Job: to slide into an eye in a centrifuge's lid striker and hold the lid shut until a solenoid draws it back. Lengths are from the bolt's tip, in the locked position.

- The striker's edge lies 3.5 mm from the tip. Its sloping end pushes the tip aside each time the lid closes.
- Two guide holes, 5 mm, in steel plates at 5 to 6.5 mm and 19 to 20.5 mm.
- A 2 mm spring pin crosses the bolt at 7.5 mm; it takes the return spring and stops the travel.
- The solenoid's plunger begins at 22 mm. Its fork has a slot 2.6 mm wide and 6 mm deep, with a 1.5 mm pin at 24.5 mm. The plunger must get no side load.
- Travel 4.5 mm. The solenoid gives 25 N.
- The striker lifts the bolt with 27 N in normal use and 130 N if someone pulls the locked lid.
- Greased once, at assembly. 2,000 a year.

The bolt must slide under load with little pull, so I choose phosphor bronze, which runs well on steel when greased. It is turned from bar at 4.9 mm, 0.1 mm under the guides, and 27 mm long. The tip is rounded at 1 mm to ride the striker's slope.

The tail is milled to a tongue 2 mm thick and 5.5 mm long. It has 0.3 mm each side in the fork, and its hole is 2 mm for a 1.5 mm pin, so the bolt can shift in its guides without leaning on the plunger.

The weakest section is the cross-pin hole. With 130 N at the end of the full round, 6.5 mm from the hole's centre, the near guide pushes back with 174 N, and the moment at the hole is 130 × 6.5 − 174 × 1.75 = 540 N mm. On 4.6 mm³ that is 117 MPa, which drawn bronze carries.

In normal use the contact forces add up to about 72 N. At a friction of 0.12 that is 9 N, plus 2 to 4 N of spring, well within the solenoid's 25 N.

CAD program (build123d, mm):

```python
"""Lock bolt."""

from build123d import *

SIDES = (-1, 1)
ON_FLOOR = (Align.CENTER, Align.CENTER, Align.MIN)
GUIDE_D = 5
BOLT_X = -6.5
BOLT_L = 27
BOLT_D, TAIL, LINK_X = GUIDE_D - 0.1, (5.5, 2), 18  # its flat tail floats on a pin in the plunger's fork
PIN_X = 1


def turned(*points, round_at=(), radius=1):
    """A solid of revolution about z, from its (r, z) outline."""
    with BuildPart() as p:
        with BuildSketch(Plane.XZ) as s:
            Polygon(*points)
            if round_at:
                fillet([s.vertices().sort_by_distance(points[k])[0] for k in round_at], radius)
        revolve()
    return p.part


def box(x, y, z, mode=Mode.ADD):
    """A block between limits."""
    with Locations((min(x), min(y), min(z))):
        Box(abs(x[1] - x[0]), abs(y[1] - y[0]), abs(z[1] - z[0]), align=Align.MIN, mode=mode)


def holes(places, d, plane=Plane.XY, depth=400):
    """Holes from a plane, along its normal."""
    with Locations(plane), Locations(*places):
        Cylinder(d / 2, depth, align=ON_FLOOR, mode=Mode.SUBTRACT)


r, (tail, thick) = BOLT_D / 2, TAIL
with BuildPart() as p:
    add(turned((0, 0), (r, 0), (r, BOLT_L), (0, BOLT_L), round_at=(1,)))
    for s in SIDES:
        box((s * thick / 2, s * r), (-r, r), (BOLT_L - tail, BOLT_L), Mode.SUBTRACT)
    holes([(0, x - BOLT_X) for x in (PIN_X, LINK_X)], 2, Plane.YZ.offset(-BOLT_D))

result = p.part
```
